The lower suspension arm of a 2.8 kg model car joins the gearbox to the wheel carrier. One shape should serve all four corners.

Take the inner hinge axis as zero and measure outward. The inner hinge is a 3 mm pin, 44 mm long; the arm has 32.4 mm between the gearbox's faces. The outer hinge, parallel to it at 66 mm, is a 3 mm pin whose clips sit 28.2 mm apart. On this pin the carrier's barrel fills the middle 17 mm and must swing freely. The shock's ball is 43 mm out, level with the hinges and 17 mm to one side of the middle; it is 6 mm wide with a 3 mm hole. The shock leans inward, 23° from upright.

The arm swings 13° each way. A hard landing puts 70 N upward on the outer pin. Hinge play shows up as wander in the steering. Dusty floors; 48 a year.

Forty-eight a year is too few for a mould, so the arm is sintered PA12. Printed holes are too loose for hinges that must not wander; these are printed small and reamed to 3.05 mm.

The arm is a plate 7 mm thick, 32 mm wide at the root and 28 mm at the tip. A fork 14.5 mm deep, 11 mm of it inboard of the outer pin's axis, leaves 0.2 mm each side of the carrier's barrel. The inner hinge is thickened to 8 mm round its pin. The shock's screw goes into a pilot hole in one edge. Since the plate is the same above and below, turning it over serves the two neighbouring corners; the one diagonally opposite takes it the same way up.

Four triangular windows save weight and leave crossing braces. The landing bends the arm most at the shock, 70 x 23 = 1,610 N mm. The weakest section is just inboard, across the wide end of the nearest window, at about 13 MPa in bending. Sintered PA12 breaks above 40 MPa, which leaves room for the twist from the offset shock.

The part in CadQuery (millimetres):

```python
"""Lower arm. The inner pin lies on x, the arm reaches along +y; it serves all four corners."""

import cadquery as cq

PILOT = 2.3
HINGE_BORE = 3.05  # for the hinge pins, cut to size after printing
PLAY, LEAD_IN = 0.2, 0.4  # between printed faces that move; at the mouth of a bore
ARM_V = 21
ARM_L = 66
ARM_T = 7
ARM_ROOT, ARM_TIP, ARM_FORK = 16, 14, 11  # half widths, and how far the fork reaches inboard of the outer pin's axis
ARM_HINGES = ((ARM_ROOT, 0), (ARM_TIP, ARM_L))
SHOCK_FOOT_V = 64
CARRIER_U = 8.5


def rod(half_width, y, d):
    """A cylinder along x, centred on the arm."""
    return cq.Workplane("YZ", origin=(0, y, 0)).circle(d / 2).extrude(half_width, both=True)


def bore(half_width, y, d):
    """The tool for a hole along x, with a lead-in at both ends."""
    r = d / 2
    return (
        cq.Workplane("XY", origin=(0, y, 0))
        .polyline([
            (-half_width, 0),
            (-half_width, r + LEAD_IN),
            (-half_width + LEAD_IN, r),
            (half_width - LEAD_IN, r),
            (half_width, r + LEAD_IN),
            (half_width, 0),
        ])
        .close()
        .revolve(360, (0, 0, 0), (1, 0, 0))
    )


def window(points, radius=1):
    """The tool for a polygonal window, its corners rounded."""
    sketch = cq.Sketch().polygon([*points, points[0]]).vertices().fillet(radius)
    return cq.Workplane("XY", origin=(0, 0, -ARM_T / 2)).placeSketch(sketch).extrude(ARM_T)


foot, fork = SHOCK_FOOT_V - ARM_V, ARM_L - ARM_FORK
half = [(ARM_ROOT, 0), (ARM_ROOT, 6), (ARM_TIP, foot - 8), (ARM_TIP, ARM_L)]

part = (
    cq.Workplane("XY", origin=(0, 0, -ARM_T / 2))
    .polyline(half + [(-x, y) for x, y in half[::-1]])
    .close()
    .extrude(ARM_T)
    .union(rod(ARM_ROOT, 0, ARM_T + 1))
    .union(rod(ARM_TIP, ARM_L, ARM_T))
)

part = part.cut(
    cq.Workplane("XY")
    .box(2 * (CARRIER_U + PLAY), ARM_L + ARM_T - fork, 2 * ARM_T)
    .translate((0, (fork + ARM_L + ARM_T) / 2, 0))
)

for s in (1, -1):  # windows either side of a cross brace
    part = part.cut(window([(s * 11.5, 9), (s * 10, foot - 8), (s * 2.5, foot / 2)]))
part = part.cut(window([(-8.5, 6), (8.5, 6), (0, foot / 2 - 2.5)]))
part = part.cut(window([(-8, foot - 5), (8, foot - 5), (0, foot / 2 + 2.5)]))

for half_width, y in ARM_HINGES:
    part = part.cut(bore(half_width, y, HINGE_BORE))
part = part.cut(cq.Workplane("YZ", origin=(ARM_TIP, foot, 0)).circle(PILOT / 2).extrude(-12))

result = part
```
